- End plate under a patient table: it carries a control panel with the stop button, and the ends of two plastic covers.
- Datum: wall plane, table arm's middle, height of the tilt axis; x away from the wall, z up.
- Hangs from a saddle whose underside is at z = −215, by two M8 screws from above at x = 2,518, y = ±70.
- The supporting arm's end comes as close as x = 2,500.
- Panel: 130 × 190, centred on z = −335, with its back at x = 2,528. M5 screws from behind, 160 apart vertically. Its wiring comes through from the back.
- Cover insides at y = ±110, with M5 screws from the sides at x = 2,518, z = −400 and −260.
- An M5 earth point on the back.
- Allow for a 250 N push on the panel's middle. 60 a year.

Screws arrive from above, from both sides and from behind, so a plate thick enough to be tapped in its edges replaces a bracket with flanges.

Twenty millimetres of 6061-T6 leaves 6 mm beside each M8 thread. It fits between the arm's nearest position and the panel's back, with 8 mm to spare behind. The plate is laser-cut, 220 mm wide to meet the covers and 225 mm high, ending just below the panel. Its top edge is cut with 1 mm to spare and then milled square: a slant of 0.3 mm across that edge would shift the lower cover screws, 185 mm down, by nearly 3 mm.

A 250 N push on the panel's middle acts 120 mm below the joint: 30 N·m. Prying over half the thickness, that is 3 kN, or 1.5 kN on each M8 screw, which is light.

A 120 mm hole behind the panel passes the wiring and leaves room to work on the backs of the button and sockets. Aluminium needs no coating here, and the earth terminal's toothed washer bites through the oxide on the bare surface.

The part in CadQuery (millimetres):

```python
"""Nose plate."""

from math import radians, tan
import cadquery as cq

PITCH = {3: 0.5, 4: 0.7, 5: 0.8, 6: 1, 8: 1.25, 10: 1.5, 12: 1.75, 16: 2}  # ISO 261
CLEARANCE = {3: 3.4, 4: 4.5, 5: 5.5, 6: 6.6, 8: 9, 10: 11, 12: 13.5, 16: 17.5}  # ISO 273
GUIDE_35_HEIGHT = 55
TABLE_BAR_BED = 17
WALL = 3
ARM_Z = (-437, -287)
SADDLE_X = (1790, 2528)
SADDLE_T = 30
NOSE_T = 20
SLEEVE_W = 226
SADDLE_Z = (ARM_Z[1] + TABLE_BAR_BED + GUIDE_35_HEIGHT, ARM_Z[1] + TABLE_BAR_BED + GUIDE_35_HEIGHT + SADDLE_T)


def about(size, middle=0):
    return (middle - size / 2, middle + size / 2)


def mid(span):
    return sum(span) / 2


def tap(body, d, length, grip, way, seats):
    """Cuts tapped holes. A seat lies under a head; the thread begins grip below it."""
    r, pitch = d / 2, PITCH[d]
    core, start, thread = r - pitch / 2, 1 - grip, -length - 2 * pitch
    floor = thread - 2 * pitch
    hole = (
        cq.Workplane("XZ")
        .polyline([(0, start), (r, start), (r, thread), (core, thread), (core, floor), (0, floor - core / tan(radians(59)))])
        .close()
        .revolve(360, (0, 0), (0, 1))
    )
    for spot in seats:
        body = body.cut(hole.val().moved(cq.Plane(origin=spot, normal=way).location))
    return body


NOSE_X = (SADDLE_X[1] - NOSE_T, SADDLE_X[1])
NOSE_Z = (-440, SADDLE_Z[0])
NOSE_EARTH = (NOSE_X[0] - 2, -65, -400)  # through a terminal 2 thick, into the bare plate
NOSE_BOLTS = [(mid(NOSE_X), y, SADDLE_Z[0] + 20) for y in about(140)]
STOP_PANEL = (NOSE_X[1], 0, -335)
STOP_PANEL_SCREWS = [(0, v) for v in about(160)]

part = (
    cq.Workplane("YZ", origin=(NOSE_X[0], 0, mid(NOSE_Z)))
    .rect(SLEEVE_W - 2 * WALL, NOSE_Z[1] - NOSE_Z[0])
    .extrude(NOSE_T)
    .edges("|X")
    .fillet(5)
    .faces(">X")
    .workplane(origin=STOP_PANEL)
    .hole(120)
    .pushPoints(STOP_PANEL_SCREWS)
    .hole(CLEARANCE[5])
)

part = tap(part, 8, 35, 20, (0, 0, 1), NOSE_BOLTS)
part = tap(part, 5, 10, 2, (-1, 0, 0), [NOSE_EARTH])
for side in (-1, 1):
    sleeve_screws = [(mid(NOSE_X), side * SLEEVE_W / 2, z) for z in (-400, -260)]
    part = tap(part, 5, 12, WALL, (0, side, 0), sleeve_screws)

result = part
```
